At the back of a table positioner, this beam closes the frame and carries the block that holds the slide's stop screw. It fits between two side beams 455 mm apart, each offering M8 screws 20 mm above and below mid-height. From the beam's middle and mid-height, the stop block sits on top, 40 mm up, with M6 screws 11.5 mm to the left and 53.5 mm to the right. On the front face a bracket hangs from an M6 slot nut 21 mm to the right and 20 mm up, and its 4 mm dowel enters 5 mm deep, 21 mm to the right and 2 mm up. The stop pushes rearward with 50 N, 22 mm above the top. The shop makes five positioners a year.

The joints call for two threaded cores 40 mm apart and a slot in front, so I use 40 x 80 mm system profile, 6063-T6, sawn to 455 mm. Its 6.8 mm cores are the tapping size for M8 and are threaded 22 mm deep at both ends.

The top has a slot under a 1.5 mm skin. That skin keeps dust out; two 6.6 mm holes through it let the block's screws reach slot nuts inside. The stop's moment is only 50 x 22 = 1.1 N m, which two M6 screws carry easily.

A slot nut can slide, so it can't place the bracket across the table. A 4.1 mm hole for the dowel does that, with a small countersink to lead it in. It is drilled between the two front slots, where the face is solid skin. The beam is anodised.

CAD program (FreeCAD, mm):

```python
"""Rear beam, from its middle and mid-height. It is drawn turned half round: its front face looks to +y, and the table's right is -x."""

import FreeCAD as App
import Part
from FreeCAD import Vector

FRAME_W = 535
FOOT_RISE = 30  # bench to the beams' underside
BEAM_W, BEAM_H, BEAM_R = 40, 80, 1.5
BEAM_WALL, BEAM_WEB = 2, 2.8  # skin; diagonal webs, measured along a face
CORE_D, CORE_PITCH = 6.8, 40  # system profile, series 8: cores for M8
CORE_TAP = 22
SLOT_W, SLOT_LIP, SLOT_DEEP, SLOT_ROOM = 8, 4.5, 12.2, 20  # system profile, slot 8, on the inner and lower faces
SLOT_NOSE, SLOT_COVER = 14.4, 1.5  # width over the lips' noses; skin over the top slot
BEAM_Z = FOOT_RISE + BEAM_H / 2
INNER_X = FRAME_W / 2 - BEAM_W
CROSS_L = 2 * INNER_X
CORES = (-CORE_PITCH / 2, CORE_PITCH / 2)
BRACKET_DOWEL_Z, BRACKET_DOWEL_OUT, BEAM_DOWEL_HOLE = BEAM_Z + 2, 5, 4.1  # a dowel sets each bracket along its beam
RAIL_X = 21
BLOCK_PITCH = 65
LEAD_IN = 0.3
CLEAR = {4: 4.5, 5: 5.5, 6: 6.6, 8: 8.4}
UP = Vector(0, 0, 1)
REAR = Vector(0, 1, 0)


def both_sides(half):
    """A symmetric outline from its right half."""
    return half + [(-x, y) for x, y in reversed(half)]


def channel(outline, z=0, turn=0):
    """A prism along the whole beam, its outline turned about the x axis and then raised to z."""
    points = [Vector(-CROSS_L / 2, x, y) for x, y in outline]
    profile = Part.Face(Part.makePolygon(points + points[:1]))
    prism = profile.extrude(Vector(CROSS_L, 0, 0))
    return prism.rotated(Vector(0, 0, 0), Vector(1, 0, 0), turn).translated(Vector(0, 0, z))


def plain_beam():
    """40 x 80 profile, smooth on top and outside; +y is the inner face."""
    face, room = BEAM_W / 2, SLOT_ROOM / 2
    floor, lip, skin = face - SLOT_DEEP, face - SLOT_LIP, face - BEAM_WALL
    trough = [(floor - BEAM_WEB / 2, floor), (room, room + BEAM_WEB / 2)]
    lips = [(room, skin), (SLOT_NOSE / 2, skin), (SLOT_NOSE / 2, lip), (SLOT_W / 2, lip)]
    lower, upper = CORES
    corner = skin - room - BEAM_WALL

    body = Part.makeBox(CROSS_L, BEAM_W, BEAM_H, Vector(-CROSS_L / 2, -BEAM_W / 2, -BEAM_H / 2))
    body = body.makeFillet(BEAM_R, [e for e in body.Edges if abs(e.CenterOfMass.x) < 0.001])

    open_slot = both_sides(trough + lips + [(SLOT_W / 2, face)])
    covered_slot = both_sides(trough + lips + [(SLOT_W / 2, face - SLOT_COVER)])
    outer_chamber = both_sides(trough + [(room, skin)])
    waist = upper - room - BEAM_WALL
    quarter = [(skin, waist), (room + BEAM_WALL - BEAM_WEB / 2, waist), (floor - BEAM_WEB / 2, upper - floor)]
    middle_chamber = both_sides([(x, -y) for x, y in reversed(quarter)] + quarter)

    voids = [channel(open_slot, z, turn) for z, turn in ((lower, -90), (upper, -90), (lower, 180))]
    voids.append(channel(covered_slot, upper))
    voids += [channel(outer_chamber, z, 90) for z in CORES]
    voids.append(channel(middle_chamber))
    for y in (-skin, skin - corner):
        for z in (lower - skin, upper + skin - corner):
            voids.append(Part.makeBox(CROSS_L, corner, corner, Vector(-CROSS_L / 2, y, z)))
    for z in CORES:
        voids.append(Part.makeCylinder(CORE_D / 2, CROSS_L, Vector(-CROSS_L / 2, 0, z), Vector(1, 0, 0)))
    return body.cut(voids)


def tapped_beam():
    taps = [
        Part.makeCylinder(8 / 2, CORE_TAP, Vector(s * CROSS_L / 2, 0, z), Vector(-s, 0, 0))  # M8
        for s in (-1, 1)
        for z in CORES
    ]
    return plain_beam().cut(taps)


beam = tapped_beam()

dowel_at = Vector(-RAIL_X, BEAM_W / 2, BRACKET_DOWEL_Z - BEAM_Z)
dowel_r = BEAM_DOWEL_HOLE / 2
beam = beam.cut(Part.makeCylinder(dowel_r, BRACKET_DOWEL_OUT, dowel_at, -REAR))
beam = beam.cut(Part.makeCone(dowel_r + LEAD_IN, dowel_r, LEAD_IN, dowel_at, -REAR))

for s in (-1, 1):
    screw_at = Vector(s * BLOCK_PITCH / 2 - RAIL_X, 0, BEAM_H / 2)
    beam = beam.cut(Part.makeCylinder(CLEAR[6] / 2, SLOT_LIP, screw_at, -UP))  # the rear block's screws pass the slot's cover

result = beam
Part.show(result)
```
